This part carries a robot's shoulder drive out from the side plate of the torso. From the plate's outer face as datum, the drive's mounting face must stand at 119.65 mm, facing outward; behind it the drive is 80 mm across and 60.5 mm long, and in front it has a 48 mm pilot and six M4 threads on a 62 mm circle. Its plugs leave downward at its rear end, over a width of 46 mm. The plate has six 5.5 mm holes on a 95 mm circle, a 4 mm dowel hole at the bottom and a radial slot at the top of that circle, and an 80 mm hole for cables. From 80 mm outward the part passes through an 86 mm opening in the body shell and, at 114 to 120 mm, an 85.5 mm hole in the shell's trim ring. Peak moment is 75 N m in twist and about 105 N m in bending at the plate. Yearly need: 200.

Drive and plate faces must be parallel and on one axis, which suits a turned part with flange and mounting face cut in one chucking. The drive slides in from the plate's end, so the bore is 80.4 mm. An 84 mm outside passes the shell's opening with 1 mm all round, and the trim ring's hole with 0.75 mm.

That leaves a 1.8 mm wall. Bending gives 105,000 / 9,350 = 11 MPa in the full ring, so 6061 is ample and there is strength to spare for a window. It is 46 mm wide and 40 mm long, on the underside at the drive's rear end, and the plugs go in through it.

The outer end closes to a 6 mm plate with the 48 mm pilot bore and sunk M4 heads. The inner flange is 106 mm across and 8 mm thick, tapped M5 so that the screws go in from inside the torso. Two pressed dowels fix its angle.

CAD program (CadQuery, mm):

```python
"""Shoulder tube. X runs outward along its axis from the robot's middle, so the plate's outer face lies at X = 122.35; Z is up."""

import cadquery as cq

CLEARANCE = {4: 4.5}  # ISO 273
COUNTERBORE = {4: 7.8}

DOWEL_TIGHT = 3.98
LEAD = 0.5  # lead-in chamfer
SIDE = 6.35
LIP = 2
SHIELD = 5
COVER_HEIGHT = 10.5

# The small drive
d = 80  # rim and cover
plate = 6  # thickness of the link that carries it
pilot = 48
bearing_width = 10
gear_width = 11
motor_length = 20  # over the windings
count = 6  # screws in each circle
fixed = (4, 62)  # thread, circle
pins = 6  # of each Micro-Fit socket
mouth = 23  # of the sockets, from the axis

gear_z = -LIP - bearing_width
winding_z = gear_z - gear_width - 1
shield_z = winding_z - motor_length - 1
board_z = shield_z - SHIELD
rear_z = board_z - COVER_HEIGHT
room = d + 0.4
socket_x = 1.5 * pins + 3
notch = 4 * socket_x + 2

FRAME_X = 116
SHOULDER_PITCH_X, SHOULDER_TUBE_D, SHOULDER_FLANGE, SHOULDER_CIRCLE = 242, 84, (106, 8), 95
SHOULDER_SCREW_D = 5


def broken(profile):
    """The (radius, z) corners of a turned profile given as (diameter, z); a third number chamfers that corner."""
    corners, points = [cq.Vector(c[0] / 2, c[1]) for c in profile], []
    for k, corner in enumerate(corners):
        beside = (corners[k - 1], corners[(k + 1) % len(corners)])
        points += [corner + (p - corner).normalized() * profile[k][2] for p in beside] if len(profile[k]) > 2 else [corner]
    return [(p.x, p.y) for p in points]


root, tip = FRAME_X + SIDE, SHOULDER_PITCH_X + plate
flange_top = root + SHOULDER_FLANGE[1]
shoulder_tube_profile = [
    (SHOULDER_FLANGE[0], root, LEAD),
    (SHOULDER_FLANGE[0], flange_top, LEAD),
    (SHOULDER_TUBE_D, flange_top, 1),
    (SHOULDER_TUBE_D, tip, LEAD),
    (pilot, tip),
    (pilot, SHOULDER_PITCH_X, LEAD),
    (room, SHOULDER_PITCH_X),
    (room, root, LEAD),
]

tube = cq.Workplane("YX").polyline(broken(shoulder_tube_profile)).close().revolve(360, (0, 0, 0), (0, 1, 0))

# window for the plugs
window = (
    cq.Workplane("XY", origin=(SHOULDER_PITCH_X + rear_z, 0, -mouth))
    .rect(40, notch - 4)
    .extrude(-d / 2)
    .edges("|Z")
    .fillet(7)
)
tube = tube.cut(window)

# sunk screws in the plate that carries the drive
tube = (
    tube.copyWorkplane(cq.Workplane("YZ", origin=(tip, 0, 0)))
    .polarArray(fixed[1] / 2, 0, 360, count)
    .cboreHole(CLEARANCE[fixed[0]], COUNTERBORE[fixed[0]], fixed[0])
)

# threads and dowel holes through the flange
flange_face = cq.Workplane("YZ", origin=(flange_top, 0, 0))
tube = (
    tube.copyWorkplane(flange_face)
    .polarArray(SHOULDER_CIRCLE / 2, 0, 360, 6)
    .hole(SHOULDER_SCREW_D)
    .copyWorkplane(flange_face)
    .pushPoints([(0, -SHOULDER_CIRCLE / 2), (0, SHOULDER_CIRCLE / 2)])
    .hole(DOWEL_TIGHT)
)

result = tube
```
